Design the barrel of a 40 mm air cylinder, 10 bar at most, 400 a year. Datum: centre of its foot, z up.

- The piston with its bumpers is 14 mm long and travels 17.5 mm. The bottom bumper stands 1 mm below the piston, whose lowest 2 mm is only 37 mm in diameter. The seal starts 4.4 mm above that bumper's face.
- A front cover closes the top: 41.9 mm in diameter with an O-ring for a 42 mm seat. A 37 mm nose reaches 2.5 mm below its shoulder. A DIN 472 42 x 1.75 circlip holds it, 6 mm above the shoulder.
- Four M6 screws pass at x ±20.5, y ±20.5.
- 3 mm dowels enter 6 mm: from below at (22, 11) and (-22, -11), from above at (23, 13).
- Two 1/8 NPT fittings with bodies 18.5 mm wide screw in on the +x side.
- Cylinder switches clip into dovetail grooves, 8.5 mm at the mouth, 11 mm at the floor and 3 mm deep, on the other sides.

Boss, switch grooves and screw holes all run lengthwise, so an extruded 6063-T6 profile gives them without milling. A die for so few short lengths pays only if other cylinders share it.

The length adds up from the inside: a 4.5 mm closed end, 31.5 mm for piston and stroke, 2.5 mm for the cover's nose, 6 mm to the circlip, its groove and the land above it. That makes 49 mm.

Behind the switch grooves 4.5 mm of wall remains, and 3.5 mm at the cover's seat, where 10 bar gives 1 × 21 / 3.5 = 6 MPa.

The ports sit 29 mm apart on a raised boss. From each floor a 3 mm passage enters the bore 2.7 mm below the port's axis. Straight on, the lower one would face the piston seal and the upper one the cover's shoulder.

The bore is honed for the seal, with 20 degree lead-ins. The lower edge of the circlip groove has one too, 0.4 mm across and 1.1 mm along: the cover's O-ring springs out into the groove on its way in, and a sharp edge can cut it. The upper edge stays sharp, because the circlip bears there. Shallow flutes run beside the switch grooves.

The part in build123d (millimetres):

```python
"""Barrel."""

from build123d import *

SQUARE, CORNER = 55, 4.5
HALF = SQUARE / 2
BARREL_L = 49
LEAD = 0.3
CLEAR = {3: 3.4, 4: 4.5, 5: 5.5, 6: 6.6, 8: 9}
RUN = 0.04
PEG_D = 3
PEG_HOLE = 7
CLOCK = (23, 13)  # dowel hole in the top end
BASE_PEG = (22, 11)  # dowel hole in the foot; its twin lies diagonally opposite
TIE_PITCH = 41
BORE = 40
REAR_WALL, SEAT_D, SEAT_Z = 4.5, 42, 38.5  # blind bore, and the seat of the front cover
CLIP_D = 44.5
CLIP_W = 1.85
CLIP_Z = 44.5
SEAL_LEAD = (0.4, 1.1)  # 20 degree lead-in for seals, across and along
BOSS_X, BOSS_FOOT, BOSS_TOP = 33.5, 22, 17
RAIL_MOUTH, RAIL_FLOOR, RAIL_DEPTH = 8.5, 11, 3  # dovetail grooves for cylinder switches
FLUTE_AT, FLUTE_W, FLUTE_DEPTH = 13.5, 7, 0.8
PORT_Z = (10, 39)
PORT_D = 10.05
PORT_CORE = 8.75
PORT_TAP, PORT_DEPTH = 10, 11.5  # a short-projection taper tap cuts to gauge size at this depth
AIR_D, AIR_DROP = 3, 2.7  # passage from each port's floor into the bore
TIES = [(i * TIE_PITCH / 2, j * TIE_PITCH / 2) for i, j in ((1, 1), (-1, 1), (-1, -1), (1, -1))]
BASE_PEGS = [BASE_PEG, (-BASE_PEG[0], -BASE_PEG[1])]
DOWN = Rot(180, 0, 0)
TO_X = Rot(0, 90, 0)
ON_FLOOR, HANGING = (Align.CENTER, Align.CENTER, Align.MIN), (Align.CENTER, Align.CENTER, Align.MAX)


def sunk(d, depth, lead=LEAD):
    """A hole with a lead-in at each current location."""
    Cylinder(d / 2, depth, align=HANGING, mode=Mode.SUBTRACT)
    Cone(d / 2, d / 2 + lead, lead, align=HANGING, mode=Mode.SUBTRACT)


def turned(*points):
    """A half section through (diameter, z) points, to revolve about z."""
    with BuildSketch(Plane.XZ) as section:
        with BuildLine():
            Polyline([(d / 2, z) for d, z in points], close=True)
        make_face()
    return section.sketch


def barrel_section():
    """The extruded profile: a port boss on one side, a switch groove and two flutes on the others."""
    with BuildSketch() as section:
        Rectangle(SQUARE, SQUARE)
        chamfer(section.vertices(), CORNER)
        Polygon((HALF, -BOSS_FOOT / 2), (BOSS_X, -BOSS_TOP / 2), (BOSS_X, BOSS_TOP / 2), (HALF, BOSS_FOOT / 2), align=None)
        with PolarLocations(HALF, 3, start_angle=90, angular_range=270):
            Polygon((0, -RAIL_MOUTH / 2), (0, RAIL_MOUTH / 2), (-RAIL_DEPTH, RAIL_FLOOR / 2), (-RAIL_DEPTH, -RAIL_FLOOR / 2), align=None, mode=Mode.SUBTRACT)
            with Locations((0, FLUTE_AT), (0, -FLUTE_AT)):
                Polygon((0, -FLUTE_W / 2), (0, FLUTE_W / 2), (-FLUTE_DEPTH, FLUTE_W / 2 - 1), (-FLUTE_DEPTH, 1 - FLUTE_W / 2), align=None, mode=Mode.SUBTRACT)
        fillet(section.vertices(), 0.5)
        with Locations(TIES):
            Circle(CLEAR[6] / 2, mode=Mode.SUBTRACT)
    return section.sketch


across, along = SEAL_LEAD
with BuildPart() as barrel:
    extrude(barrel_section(), amount=BARREL_L)
    revolve(turned((0, REAR_WALL), (BORE, REAR_WALL), (BORE, SEAT_Z - along), (BORE + 2 * across, SEAT_Z), (SEAT_D, SEAT_Z),
                   (SEAT_D, BARREL_L - along), (SEAT_D + 2 * across, BARREL_L), (0, BARREL_L)), Axis.Z, mode=Mode.SUBTRACT)
    with Locations((0, 0, CLIP_Z)):
        Cylinder(CLIP_D / 2, CLIP_W, align=ON_FLOOR, mode=Mode.SUBTRACT)
        Cone(SEAT_D / 2, SEAT_D / 2 + across, along, align=HANGING, mode=Mode.SUBTRACT)  # leads the cover's O-ring out of the groove
    with Locations([Pos(BOSS_X, 0, z) * TO_X for z in PORT_Z]):
        sunk(PORT_D, PORT_TAP)
        Hole(PORT_CORE / 2, PORT_DEPTH)
    with Locations([Pos(BORE / 2, 0, z - AIR_DROP) * TO_X for z in PORT_Z]):
        Hole(AIR_D / 2, BOSS_X - BORE / 2 - PORT_DEPTH + 1)
    with Locations(Pos(*CLOCK, BARREL_L), *[Pos(x, y) * DOWN for x, y in BASE_PEGS]):
        sunk(PEG_D + RUN, PEG_HOLE)

result = barrel.part
```
